In a quarter-turn air valve, this part fills the gap between a plastic barrel and its turning stem. Heights are from the barrel's floor.
- Barrel bore 6.5 mm, stem 4.5 mm.
- Air passages enter from both sides at height 3.2, 1.3 mm wide in the barrel. The stem's cross hole is 1.5 mm.
- A keyway in the barrel, 1.3 wide and reaching 3.9 from the axis, lies a quarter turn from the passages.
- The stem's stop bar turns at height 7.7.
- It must seal to the outside always, and from side to side when shut, between −70 and 110 kPa.
- It must not turn with the stem, which is moved by a weak hand; grease is allowed.
- 50,000 a year.

The gap is 1.0 mm wide. A rubber wall of 1.25 mm, 6.6 mm outside and 4.1 inside, is squeezed by 20% and seals on both faces at once. One sleeve thus does the work of two O-rings and a pair of port seals. It is compression-moulded in NBR, which stands the grease that keeps the stem easy to turn.

Rubber hardly loses volume, so the squeezed sleeve grows longer: 5.8 × 21.0 / 17.3 mm² = 7.0 mm. The 5.8 mm free length therefore still ends below the stop bar at 7.7.

That growth also lifts the ports, from 2.9 to about 3.5 mm. They are 2.2 mm wide, 0.35 mm more than the stem's hole on each side, and stay open to the passage at 3.2 in either case.

A key 1.2 mm wide stands 0.55 mm out of the sleeve and holds it against turning.

The model, in FreeCAD:

```python
"""Valve seal. A greased rubber liner, keyed in the barrel. It seals the plug to the outside and, when shut, from port to port."""

import math

import FreeCAD as App
import Part
from FreeCAD import Vector

BARREL_BORE = 6.5
SEAL_D, SEAL_BORE, SEAL_L, SEAL_PORT, SEAL_KEY = 6.6, 4.1, 5.8, 2.2, 1.2  # its wall of 1.25 is squeezed to 1


def seal_outline(d, key):
    x = key / 2
    root = math.sqrt((d / 2) ** 2 - x ** 2)
    top = BARREL_BORE / 2 + key / 2
    left, right = Vector(-x, root, 0), Vector(x, root, 0)
    arc = Part.Arc(left, Vector(0, -d / 2, 0), right).toShape()
    sides = Part.makePolygon([right, Vector(x, top, 0), Vector(-x, top, 0), left])
    return Part.Face(Part.Wire([arc] + sides.Edges))


seal = seal_outline(SEAL_D, SEAL_KEY).extrude(Vector(0, 0, SEAL_L))
seal = seal.cut(Part.makeCylinder(SEAL_BORE / 2, SEAL_L))
seal = seal.cut(Part.makeCylinder(SEAL_PORT / 2, 2 * SEAL_D, Vector(-SEAL_D, 0, SEAL_L / 2), Vector(1, 0, 0)))

result = seal
Part.show(result)
```
